The steel lever of a hand valve needs a comfortable grip that cannot pull off, 2,000 a year. Measured from the stem's axis, the lever is a strip 25 mm wide and 3 mm thick with bare laser-cut edges; it climbs at 45° from 20 mm, bends level again at 43.5 mm with an inside radius of 3 mm and ends in a half round at 168 mm. A hand turns it with up to 150 N between -20 and 60 °C, the lever comes off before the valve is baked, and the covered end may reach 190 mm.

Soft PVC is warm to the hand, cheap and flexible enough to wrap a bent strip. Baking does not concern it, as the lever comes off first. I mould it straight onto the lever, so it fits tightly and needs no glue.

The wall is 2 mm, which makes a grip of 29 by 7 mm with corners rounded by 3 mm. That leaves 1.6 mm over the strip's own corners, thick enough to cover the cut edges. It begins at 38 mm, before the upper bend, and runs round the lever's end to 170. Because it wraps the bend, it cannot slide straight off.

Three 3 mm holes underneath, at 80, 120 and 160 mm, are left by pins that prop the lever in the mould. Without them the inflowing PVC could push the long strip down and thin the wall below it.

The model, in CadQuery:

```python
"""Sleeve."""

from math import cos, radians, sin, tan
import cadquery as cq

LEVER_T, LEVER_W, LEVER_REACH = 3, 25, 168
CRANK_AT, CRANK_RISE, CRANK_ANGLE = 20, 23.5, 45
BEND_R = 3  # inside radius of the lever's bends
SLEEVE_WALL, SLEEVE_FROM = 2, 38
PIN_D, PINS_AT = 3, (80, 120, 160)
KNEE_AT = CRANK_AT + CRANK_RISE / tan(radians(CRANK_ANGLE))

side = LEVER_W / 2
width, thickness = LEVER_W + 2 * SLEEVE_WALL, LEVER_T + 2 * SLEEVE_WALL
low, high = LEVER_T / 2, LEVER_T / 2 + CRANK_RISE
foot, tip = (-CRANK_AT, 0, low), (side - LEVER_REACH, 0, high)

# Middle line of the crank and grip, rounded at the knee
slope = radians(CRANK_ANGLE)
setback = (BEND_R + LEVER_T / 2) * tan(slope / 2)
path = (
    cq.Workplane("XZ")
    .moveTo(-CRANK_AT, low)
    .lineTo(-KNEE_AT + setback * cos(slope), high - setback * sin(slope))
    .tangentArcPoint((-KNEE_AT - setback, high), relative=False)
    .lineTo(side - LEVER_REACH, high)
    .wire()
)
foot_plane = cq.Plane(origin=foot, xDir=(0, 1, 0), normal=(-cos(slope), 0, sin(slope)))

# Crank and grip of the lever
lever_end = (
    cq.Workplane("XY", origin=tip)
    .moveTo(0, -side)
    .threePointArc((-side, 0), (0, side))
    .close()
    .extrude(LEVER_T / 2, both=True)
)
lever = cq.Workplane(foot_plane).rect(LEVER_W, LEVER_T).sweep(path).union(lever_end)

section = cq.Sketch().rect(width, thickness).vertices().fillet(LEVER_T).reset()
half_section = (
    cq.Sketch()
    .push([(width / 4, 0)])
    .rect(width / 2, thickness)
    .reset()
    .vertices(">X")
    .fillet(LEVER_T)
    .reset()
)
sleeve_end = (
    cq.Workplane("YZ", origin=tip)
    .placeSketch(half_section)
    .revolve(180, (0, 0, 0), (0, 1, 0))
)
beyond = (
    cq.Workplane("YZ", origin=(-SLEEVE_FROM, 0, 0))
    .rect(2 * width, 4 * CRANK_RISE)
    .extrude(SLEEVE_FROM)
)
# Holes underneath, left by the pins that prop the lever in the mould
pins = (
    cq.Workplane("XY", origin=(0, 0, CRANK_RISE))
    .pushPoints([(-x, 0) for x in PINS_AT])
    .circle(PIN_D / 2)
    .extrude(-SLEEVE_WALL)
)

sleeve = (
    cq.Workplane(foot_plane)
    .placeSketch(section)
    .sweep(path)
    .union(sleeve_end)
    .cut(beyond)
)
sleeve = sleeve.faces(">X").edges().fillet(SLEEVE_WALL / 2)

result = sleeve.cut(lever).cut(pins)
```
